- A drone's motor leads pass through a hollow folding hinge. This part holds them in the middle of the hinge's fixed half and keeps spray from running up the arm into the electronics when the arm is folded and the hinge stands open.
- Hinge bore: 37 mm, smooth, narrowing to 29 mm at a shoulder near the joint. From the shoulder there are 17 mm of free depth.
- Leads: bundled in a braided sleeve 10 mm across, with plugs already on their ends.
- Each fold tugs the bundle lengthways; it must not rub on the 29 mm edge.
- Light spray and rinse water, no pressure.
- Fitted by hand, and removable when leads are changed; 1,600 a year.

With no pressure to hold, a plain rubber disc does both jobs, provided that the sleeve is filled where it passes through. I die-cut it from 3 mm EPDM sheet, which stands water-based chemicals and needs no mould.

The outside is 37.6 mm, so it is pressed in by 0.3 mm all round and seals on the bore. It rests against the shoulder, which is 4 mm wide, so a tug toward the joint can't pull it through.

The hole is 9.4 mm for the 10 mm sleeve. The same 0.3 mm of squeeze grips the braid and keeps it in the middle, almost 10 mm from the edge of the 29 mm opening. The plugs won't pass a hole this small, so a single knife cut from rim to hole lets the disc go round the leads. The bore then presses the cut shut.

The disc seals only round the sleeve. Two 4.5 mm leads and one of 3 mm fill just half of the sleeve's section, and an unfilled sleeve lets water run through the braid and between the leads into the body. So before the disc goes on, I have the sleeve filled with neutral-cure silicone sealant for 15 mm from the shoulder inward, worked in between the leads and wiped flush at 10 mm across. The sealant sets from the outside by some 2 mm a day and is up to 5 mm deep, so it is left for three days. When leads are changed, the filling goes with them and the disc comes off at its cut; the new leads' sleeve is filled in the same way.

The part in CadQuery (millimetres):

```python
"""Arm bung. Rubber disc in the fixed hinge half: it holds the harness in the middle of the bore, and keeps spray out of the body. Drawn without the knife cut from rim to hole."""

import cadquery as cq

HARNESS_D = 10                   # over the sleeve, which is filled with silicone sealant where the disc grips it
RELIEF_D = 37
BUNG_T, BUNG_SQUEEZE, BUNG_GRIP = 3, 0.3, 0.3

BUNG_D, BUNG_BORE = RELIEF_D + 2 * BUNG_SQUEEZE, HARNESS_D - 2 * BUNG_GRIP

result = cq.Workplane("XY").circle(BUNG_D / 2).circle(BUNG_BORE / 2).extrude(BUNG_T)
```
